- Job: hold the lower edge of a mobile robot's plastic side skirt flat against the chassis, and spread the pressure of two screws.
- Skirt: flat, 3 mm ABS. Its lower edge is straight and lies 8 mm below the screw line.
- Datum: the left screw. The second is 110 mm to its right, at the same height. Both are M5 with 9.5 mm heads and enter nuts fixed behind the skirt.
- Nothing may hang below the skirt's edge.
- Loads: screw clamping and the odd knock from a shoe. Indoors, dry.
- People brush past it, so no sharp edges.
- 50 a year.

Two screw heads alone would press on small spots of soft ABS and leave the edge between them free. A flat metal strip under both heads solves this. I cut it by laser from 2 mm 5052 aluminium, tumble it to take off the sharp edges, and anodise it.

It is 14 mm high and centred on the screws, so its lower edge ends 1 mm above the skirt's. That height also carries the whole 9.5 mm head and leaves 4.25 mm of metal beside each 5.5 mm hole. The holes are 110 mm apart. The strip is 170 mm long and runs 15 mm past the left hole and 45 mm past the right. Its corners have a 2 mm radius.

The model, in CadQuery:

```python
"""Skirt strip. Its origin is the middle of its back, with y up; the left screw lies at x = -70."""

import cadquery as cq

CLEAR = {3: 3.4, 4: 4.5, 5: 5.5, 6: 6.6, 8: 9}
SKIRT_SCREW_X = (-160, -50, 160)
SKIRT_STRIP, SKIRT_STRIP_X = (170, 14, 2), -90
PLATE_R = 2


def flat_plate(width, high, thick, holes, r=PLATE_R):
    """holes: the places for each diameter of hole."""
    plate = (
        cq.Workplane("XY")
        .box(width, high, thick, centered=(True, True, False))
        .edges("|Z")
        .fillet(r)
    )
    for d, points in holes.items():
        plate = plate.cut(cq.Workplane("XY").pushPoints(points).circle(d / 2).extrude(thick))
    return plate


result = flat_plate(*SKIRT_STRIP, {CLEAR[5]: [(x - SKIRT_STRIP_X, 0) for x in SKIRT_SCREW_X[:2]]})
```
